- Carries a spin coater's bowl on the deck and covers the holes round it. The bowl is lifted out by hand for washing.
- Datum: spindle axis, deck's top at z = 0, back is +y.
- Bowl: 304, wall 1.2 mm, 314 mm outside, welded in flush with the flange's top.
- Deck: 2 mm steel with a 315 mm opening. Holes to cover: 6 mm at (±125, 125), 4 mm at (125, -125), 14 mm at (178, -60), 16 mm at (-152, -112).
- The 14 mm hole lets through the bowl's earth stud, M4 x 12, which is welded under the flange. The deck is painted, so the bowl has no other earth.
- The last hole holds a reed switch, which must sense a magnet above the flange.
- Room: a hinge stand begins at y = 197, a console's pedestal at x = 225. The magnet's holder hangs down to z = 7.
- Load: a few kilograms of bowl and liquid. Resist and PGMEA splashes.
- 40 a year.

The reed switch rules out ordinary steel, which would lead the magnet's field aside. Stainless 304 lets it through, welds to the bowl and takes solvent.

The flange is a flat 2 mm sheet, laser cut and polished after welding. Its 314 mm hole fits the bowl's outside. At 390 mm square it stops 2 mm in front of the hinge stand and rests on at least 37 mm of deck on every side, so weight alone seats it and no screws are needed. All the listed holes lie beneath it, including those near the corners, which are rounded to 85 mm. With 2 mm of thickness, 5 mm remain under the magnet's holder.

The earth stud is a bought part and isn't in the model. It is welded to the underside at (178, -60), where it hangs free in its 14 mm hole, and its lead comes off before the bowl is lifted out.

The model, in CadQuery:

```python
"""Bowl flange."""

import cadquery as cq

THICK = 2
BOWL_FLANGE, BOWL_FLANGE_R = 390, 85
BOWL_R = 157

result = (
    cq.Workplane("XY")
    .rect(BOWL_FLANGE, BOWL_FLANGE)
    .extrude(THICK)
    .edges("|Z")
    .fillet(BOWL_FLANGE_R)
    .faces(">Z")
    .workplane()
    .hole(2 * BOWL_R)
)
```
